This rotor carries microtubes in a mini centrifuge at 4000 rpm. Heights in mm from the face under its nut.

- At least six snap-cap tubes: body 10.8, rim 13, 40 long, 3 g full; 750 g at their tips.
- Hub: cone from 11 diameter to 7.2 over a height of 5, its top at −1.5; M6 stud to +6; cross pin 2.5 × 16 at −8.75, which drives the rotor.
- Nut: boss 13, wings 20 across and 18 high.
- Room: lid inside, a sphere of radius 66 centred at −25.8; bowl floor at −19; a fixed collar with its top at −5.5, outer radius 17, bore radius 12. Stay 3 clear.
- The user drops it on without looking. The nut must not catch its thread on a rotor that isn't home.
- Wiped with water and ethanol.
- 20,000 a year.

For 750 g the tips must run at radius 42 or more. Mouths at 19.7 and a 45° lean put them at 48, or 860 g. Eight 11 mm holes fit there, in four balanced pairs, with about 4.5 mm between bores.

A full tube pulls about 19 N. Its rim hangs in the hole's lead-in, and its body leans on a ring under the skirt, so the thin wall round the hole isn't levered.

Glass-filled nylon is stiff and stands ethanol. The mould is fed on the axis for balance, and its halves shut off on each other in the slanted holes, on flats 4 mm wide.

Underneath, a socket holds the hub's cone and four notches for the cross pin. The teeth between them have 42° flanks that turn the rotor into line. Resting on a tooth, it stands 6.6 high, above the 6 mm stud, so the nut cannot start.

The part in CadQuery (millimetres):

```python
"""Angle rotor."""

from math import cos, radians, sin, tan
import cadquery as cq

root_r = 0.8
z_rotor = 76
shaft_length = 15
z_motor = 51
hub_d = 11
cone_top_d = 7.2
cone_h = 5
seat_gap = 1.5
dowel_d = 2.5
z_dowel = z_motor + shaft_length + dowel_d / 2  # the drive pin rests on the shaft's end, and so sets the rotor's height
well_r, well_h, rim_r, rim_h, shelf_r, shelf_h, skirt_r, skirt_h = 12.8, 8, 28.6, 25.5, 33, 22.8, 42.7, 14
rotor_wall, funnel_t, socket_r, socket_h, stud_hole, ramp_angle = 2.5, 3.5, 8.6, 14.2, 6.8, 42
places, tube_hole, tube_flat, tube_r, tube_angle, lead_in = 8, 11, 4, 19.7, 45, 0.5  # hole for 1.5 and 2 ml tubes; screw caps take every other place
tube_z = well_h + (tube_r - well_r) * tan(radians(tube_angle))


def outline(*points):
    """A polygon; a third number rounds that corner."""
    corners = [p[:2] for p in points]
    sketch = cq.Sketch().polygon(corners + corners[:1])
    for x, y, radius in (p for p in points if len(p) > 2):
        sketch = sketch.vertices(cq.selectors.NearestToPointSelector((x, y, 0))).fillet(radius).reset()
    return sketch


def turned(*points):
    """A solid of revolution about z from (radius, height) points."""
    return cq.Workplane("XZ").placeSketch(outline(*points)).revolve(360, (0, 0, 0), (0, 1, 0))


def hub_seat():
    """The room for the hub. Four notches take its drive pin, and the pointed teeth between them turn the rotor into line.
    The teeth are longer than the stud's thread: on a rotor that isn't home, the nut finds none."""
    on_cone = lambda d: (d / 2, -seat_gap - cone_h * (d - cone_top_d) / (hub_d - cone_top_d))
    pin, half = z_dowel - z_rotor, dowel_d / 2 + 0.15
    flare = half + (socket_h + pin - 0.8) * tan(radians(ramp_angle))
    notch = [(half - 0.05, pin + half + 0.1, 0.8), (half, pin - 0.8), (flare, -socket_h)]
    profile = outline(*notch, *[(-p[0], *p[1:]) for p in reversed(notch)])
    reach = socket_r + 1
    seat = turned((0, 0), (stud_hole / 2, 0), on_cone(stud_hole), on_cone(hub_d + 0.3), (hub_d / 2 + 0.3, -socket_h), (0, -socket_h))
    for plane in ("XZ", "YZ"):
        seat = seat.union(cq.Workplane(plane).workplane(offset=-reach).placeSketch(profile).extrude(2 * reach))
    return seat


def socket():
    return turned((0, -1), (socket_r + 1.4, -1), (socket_r + 1.4, -rotor_wall), (socket_r + 0.2, -rotor_wall, root_r), (socket_r, -socket_h), (0, -socket_h))


def tube_bore(d, through, flat, lead):
    """A hole along -z with a lead-in. Flats on its flanks let the mould's halves draw past each other"""
    bore = turned((0, -through), (d / 2, -through), (d / 2, -lead), (d / 2 + lead + 1.2, 1.2), (0, 1.2))
    flats = cq.Workplane("XY", origin=(0, 0, -through)).box(flat, d + 0.04, through + 1, centered=(True, True, False))
    return bore.union(flats)


def make_angle_rotor():
    slope, back = tan(radians(tube_angle)), funnel_t / cos(radians(tube_angle))
    funnel = lambda r: well_h + (r - well_r) * slope
    tube_top = lambda r: tube_z + (tube_hole / 2 + 0.1) / sin(radians(tube_angle)) - (r - tube_r) / slope
    ring = rim_r + 1.6  # the ring under the shelf, which the spinning tubes lean on
    rotor = turned((0, 0), (well_r - 0.5, 0, 1), (well_r, well_h, 1), (rim_r - 2.4, funnel(rim_r - 2.4), 2), (rim_r - 1.4, rim_h, 1.3), (rim_r + 1.4, rim_h, 1.3),
                   (rim_r + 1.8, shelf_h, 0.4), (shelf_r, shelf_h, 2), (skirt_r - 0.1, skirt_h + 1.6, 1), (skirt_r, skirt_h), (skirt_r - 2, skirt_h),
                   (ring + 2, shelf_h - 2.6, 0.6), (ring + 1.6, tube_top(ring + 1.6), 0.4), (ring, tube_top(ring)), (ring - 0.2, funnel(ring - 0.2) - back, 0.5),
                   (well_r + rotor_wall, funnel(well_r + rotor_wall) - back, 2), (well_r + rotor_wall - 0.5, -rotor_wall, 2), (0, -rotor_wall))
    rotor = rotor.union(socket()).cut(hub_seat())
    bore = tube_bore(tube_hole, funnel_t + 2, tube_flat, lead_in).rotate((0, 0, 0), (0, 1, 0), -tube_angle).translate((tube_r, 0, tube_z))
    for i in range(places):
        rotor = rotor.cut(bore.rotate((0, 0, 0), (0, 0, 1), i * 360 / places))
    return rotor


result = make_angle_rotor()
```
